The last gear of a small camera's tilt drive sits on the camera's own shaft.

- Shaft: 4.4 mm, with a flat 1.5 mm from its axis, 2.8 mm long. The gear must not turn or creep on it.
- It meshes with a nylon idler: 17 teeth, module 0.5, 20° pressure angle, axis 10.8 mm away.
- The servo behind the idler has a 16-tooth pinion and turns 180° at most. The camera needs 90°.
- Peak torque on the camera: 0.015 N m. It runs dry, indoors and out.
- Free space: 16 mm across and 3.4 mm between walls.
- 200,000 a year.

Centre distance settles the teeth: 2 x 10.75 / 0.5 - 17 = 26, with 0.05 mm left as running clearance. The servo then turns 90 x 26/16 = 146°, within its 180°. The tip circle is 14 mm, inside the 16 mm space.

Peak tooth force is 0.015 / 0.0065 = 2.3 N. On a tooth 2.8 mm wide that bends the root with about 5 MPa, which is little for acetal. Acetal also runs dry against nylon, and injection moulding gives finished teeth.

The bore copies the shaft and its flat, 0.06 mm smaller across, so it grips by pressing and the flat takes the torque.

A ring groove 1.5 mm deep is sunk into one face. It leaves about 1.1 mm of plastic round the bore's curved side and the same under the teeth, so both cool alike. At the flat the wall is 1.8 mm and cools later. Even 0.5% more shrinkage there is only 0.01 mm, well inside the 0.05 mm of running clearance, so the gear stays round enough.

CAD program (FreeCAD, mm):

```python
"""Tilt wheel."""

import math
import FreeCAD as App
import Part
from FreeCAD import Vector

TRUNNION_D = 4.4
MODULE = 0.5
WHEEL_TEETH = 26
GEAR_WIDTH = 2.8
TRUNNION_FLAT = 1.5
PRESS = 0.06


def polar(radius, angle):
    return Vector(radius * math.cos(math.radians(angle)), radius * math.sin(math.radians(angle)), 0)


def spur_gear(teeth, phase):
    """Involute teeth of 20 degrees, each 0.025 thin, so that two such gears have 0.05 of backlash at their nominal centre distance; phase turns the first tooth from +x."""
    pitch_r = MODULE * teeth / 2
    base, root, tip = pitch_r * math.cos(math.radians(20)), pitch_r - 1.25 * MODULE, pitch_r + MODULE
    involute = lambda r: math.degrees(math.tan(a := math.acos(min(base / r, 1))) - a)
    half = lambda r: math.degrees((math.pi * MODULE / 4 - 0.0125) / pitch_r) + involute(pitch_r) - involute(r)
    radii = [max(base, root + 0.05), pitch_r + 0.1, tip]
    edges = []
    for k in range(teeth):
        a = phase + k * 360 / teeth
        up, down = ([polar(r, a + s * half(r)) for r in radii] for s in (-1, 1))
        root_end = polar(root, a + half(radii[0]))
        edges += [
            Part.LineSegment(polar(root, a - half(radii[0])), up[0]).toShape(),
            Part.Arc(*up).toShape(),
            Part.LineSegment(up[2], down[2]).toShape(),
            Part.Arc(*down[::-1]).toShape(),
            Part.LineSegment(down[0], root_end).toShape(),
            Part.LineSegment(root_end, polar(root, a + 360 / teeth - half(radii[0]))).toShape(),
        ]
    return Part.Face(Part.Wire(edges)).extrude(Vector(0, 0, GEAR_WIDTH))


def flatted(d, flat, z0, z1):
    """A shaft end or bore with one flat, toward +x."""
    shaft = Part.makeCylinder(d / 2, z1 - z0, Vector(0, 0, z0))
    return shaft.cut(Part.makeBox(d, 2 * d, z1 - z0, Vector(flat, -d, z0)))


wheel = spur_gear(WHEEL_TEETH, 0)
wheel = wheel.cut(flatted(TRUNNION_D - PRESS, TRUNNION_FLAT - PRESS / 2, -1, GEAR_WIDTH + 1))
groove = Part.makeCone(4.8, 4.7, 1.6, Vector(0, 0, -0.1)).cut(Part.makeCone(3.3, 3.4, 1.6, Vector(0, 0, -0.1)))
wheel = wheel.cut(groove)

result = wheel
Part.show(result)
```
